To balance a rotor that runs at 4,000 rpm, the shop needs metal it can remove at each end, at least 5 g mm of correction in any direction, without touching the magnets. The ring shares a 17.04 h5 steel shaft seat with the magnet row beside it, has 4 mm of length there, must pass through a 34 mm stator bore during assembly, and has to stay tight with the rotor 100 °C above room temperature. Two go in each motor, 2,000 a year.

Steel would short part of the magnets' field at the rotor's end, so the ring is of brass, which carries no flux and drills cleanly. It is turned, bored and parted from bar.

At 32 mm outside it leaves 1 mm all round in the stator bore. The face between 17 and 32 mm is left plain as drilling room. A 3 mm hole drilled 3 mm deep removes 0.18 g and stops short of the magnets; at 12 mm radius that is 2.2 g mm, so three holes side by side give more than the 5 g mm asked for.

The 17 H6 bore starts with 0.021 to 0.040 mm of interference. Brass outgrows the steel shaft by about 0.015 mm over 100 K, so even the loosest ring keeps its grip. The edges are chamfered 0.5 mm.

The model, in CadQuery:

```python
"""Balancing ring."""

import cadquery as cq

CHAMFER = 0.5
CORE_BORE = 17
BALANCE_D, BALANCE_T = 32, 4


def sleeve(bore, outside, length):
    return cq.Workplane("XY").circle(outside / 2).circle(bore / 2).extrude(length)


result = sleeve(CORE_BORE, BALANCE_D, BALANCE_T).edges("%CIRCLE").chamfer(CHAMFER)
```
